After a circuit breaker's poles are bolted on, the contact compression of each one must be set from below, by raising or lowering the pivot of its drive lever so that the rod end moves at least 1.5 mm either way. The lever is 16 mm thick with a 16 mm bore, has arms of 90 mm to its driving links and 68 mm to the rod, turns through 12° and loads its pivot with 4.2 kN; an M10 bolt carries the pivot between two welded lugs. From the lever's middle plane the lugs' inner faces lie 8.5 mm to one side and 15.5 mm to the other, less a 1 mm shim that takes up welding scatter, and a bar runs 24 mm above the pivot; the setting must hold for 20,000 operations, and 6,000 are needed a year.

Adjustment and bearing can be the same part: a bush with its bolt hole off centre. The hole, 10.1 mm wide, lies 1 mm off the axis of a 15.92 mm journal. Turning the bush moves the lever's pivot 1 mm up or down, and the rod end by 1 × (90 + 68) / 90 = 1.76 mm. The thinnest wall beside the hole is still 1.9 mm.

The journal is 17 mm long for a 16 mm lever, so the bolt can clamp the bush hard between the lugs and leave the lever free. Beyond it a hexagon, 22 mm across flats and 6 mm thick, fills the wider side and takes a spanner from below. It must be a thin one, of 7 mm at most: lever and lug leave it 15.5 − 8 = 7.5 mm, and many common spanners of this size are thicker.

The lever's load and its rubbing try to turn the bush with 4.2 kN × (1 + 0.15 × 8) mm = 9.2 N m. At the same friction of 0.15 on two faces of 6.5 mm mean radius, 4.8 kN of clamping holds that, little for an M10 bolt. I turn it from C45 bar, mill the hexagon and drill the hole off centre.

CAD program (CadQuery, mm):

```python
"""Pivot eccentric."""

from math import sqrt
import cadquery as cq

ECCENTRIC = 1
ECCENTRIC_JOURNAL = 15.92
ECCENTRIC_HEX = (22, 6)
CRANK_T = 16
PLAY = 0.5

ECCENTRIC_END, ECCENTRIC_BORE = CRANK_T / 2 + PLAY, 10.1

flats, t = ECCENTRIC_HEX
result = (
    cq.Workplane("XY", origin=(0, 0, -ECCENTRIC_END))
    .circle(ECCENTRIC_JOURNAL / 2)
    .extrude(2 * ECCENTRIC_END)
    .edges("<Z")
    .chamfer(0.5)
    .faces(">Z")
    .workplane()
    .polygon(6, 2 * flats / sqrt(3))
    .extrude(t)
    .faces(">Z")
    .workplane()
    .center(-ECCENTRIC, 0)
    .hole(ECCENTRIC_BORE)
)
```
